A belt-worn motor drive has a shaft, 7.98 mm across, that must be held at its free end by a 688 bearing (8 x 16 x 5 mm) carrying up to about 500 N; this wall holds that bearing and closes the frame's outer side. Taking the shaft's axis as datum, the two end walls stand 59 mm to either side, are 50 mm high, and offer M3 screws at heights of -18, 0 and 18 mm and holes for 3 mm dowels at -9 and 9 mm, all 4 mm in from the frame's outer face; the dowels are pressed into this wall and stand 3.5 mm out of its ends. The last washer of a stack of bobbins turns 8.25 mm in from that face, the shaft runs on outward to an encoder on two M3 posts 20 mm either side of the axis, and ten walls are needed a year, as light as practical.

Position matters most here: the bearing must sit on the motor's axis. I mill the wall from 6061-T6 and cut the bearing seat from the inner side, in the same setting as the pockets.

The wall is 118 x 50 x 8 mm, which fits between the end walls and stays 0.25 mm clear of the last washer. The seat is 15.988 mm across for a press fit and 5 mm deep. Behind it a 3 mm shoulder with a 14.5 mm bore backs the outer ring and lets the shaft through.

Each end has three tapped M3 holes, 8 mm deep, and two reamed dowel holes at mid-thickness. The dowels locate the wall and the screws only clamp it.

Four pockets, 6 mm deep, leave a 2 mm skin and remove about 43 g from a 127 g slab. They stop 13 mm short of the ends, clear of the threads, and leave 3 mm round the bearing seat. The encoder's threads stand in the full 8 mm between pockets.

The model, in build123d:

```python
"""Outer wall. The shaft's axis is z; the inner face lies at z = 0 and the frame's outer face at z = 8."""

import math
from build123d import *

PITCH = {3: 0.5, 4: 0.7, 5: 0.8}
BEARING_W = 5
SEAT_D = 15.988
LIP_BORE = 14.5
DOWEL_D, DOWEL_L, DOWEL_DRILL, DOWEL_ROOM = 3, 10, 2.8, 0.5  # ISO 2338, in reamed holes
EDGE = 0.3  # broken edges and lead-ins
FRAME_L = 130
FRAME_H = 50
SIDE_T, END_T = 8, 6
CORNER_SCREWS, CORNER_THREAD = (-18, 0, 18), 8
CORNER_DOWELS, CORNER_DOWEL_OUT = (-9, 9), 3.5  # they keep the outer bearing on the motor's axis
OUTER_POCKETS = [pocket for end in (-1, 1) for pocket in ((end * 35, 0, 22, 42), (0, end * 16, 42, 10))]
WALL_SKIN, WALL_POCKET_R = 2, 3.5
ENCODER_EARS = 40
UP = (Align.CENTER, Align.CENTER, Align.MIN)


def tan(degrees):
    return math.tan(math.radians(degrees))


def facing(origin, z, x=None):
    """A place whose z axis points along z."""
    return Plane(origin, x_dir=x, z_dir=z).location


def turned(points):
    """A body of revolution about z, from its outline of (radius, z)."""
    with BuildPart(mode=Mode.PRIVATE) as body:
        with BuildSketch(Plane.XZ):
            with BuildLine():
                Polyline(*points, close=True)
            make_face()
        revolve(axis=Axis.Z)
    return body.part


def tapped_hole(d, depth):
    """A blind thread down from z = 0, with the tap drill's run-out and point."""
    core, end = (d - PITCH[d]) / 2, depth + 3 * PITCH[d]
    return turned([(0, 0), (d / 2, 0), (d / 2, -depth), (core, -depth), (core, -end), (0, -end - core / tan(59))])


def dowel_hole(depth):
    """A blind reamed hole down from z = 0, with room under the dowel, the drill's run-out and its point."""
    core, reamed = DOWEL_DRILL / 2, depth + DOWEL_ROOM
    return turned([(0, 0), (DOWEL_D / 2, 0), (DOWEL_D / 2, -reamed), (core, -reamed), (core, -reamed - DOWEL_ROOM), (0, -reamed - DOWEL_ROOM - core / tan(59))])


def corner_holes(spots):
    """For the corners' screws or dowels, in both ends of a side wall."""
    return [facing((end * (FRAME_L / 2 - END_T), y, SIDE_T / 2), (end, 0, 0)) for end in (-1, 1) for y in spots]


def wall_pockets(pockets):
    with BuildSketch(mode=Mode.PRIVATE) as outlines:
        for x, y, length, width in pockets:
            with Locations((x, y)):
                RectangleRounded(length, width, WALL_POCKET_R)
    return outlines.sketch


with BuildPart() as wall:
    Box(FRAME_L - 2 * END_T, FRAME_H, SIDE_T, align=UP)
    Hole(LIP_BORE / 2)
    Cylinder(SEAT_D / 2, BEARING_W, align=UP, mode=Mode.SUBTRACT)  # 688 bearing
    chamfer(wall.edges().filter_by(GeomType.CIRCLE).group_by(Axis.Z)[0], EDGE)
    extrude(wall_pockets(OUTER_POCKETS), amount=SIDE_T - WALL_SKIN, mode=Mode.SUBTRACT)
    with Locations((ENCODER_EARS / 2, 0), (-ENCODER_EARS / 2, 0)):
        Hole(1.5)
    with Locations(*corner_holes(CORNER_SCREWS)):
        add(tapped_hole(3, CORNER_THREAD), mode=Mode.SUBTRACT)
    with Locations(*corner_holes(CORNER_DOWELS)):
        add(dowel_hole(DOWEL_L - CORNER_DOWEL_OUT), mode=Mode.SUBTRACT)

result = wall.part
```
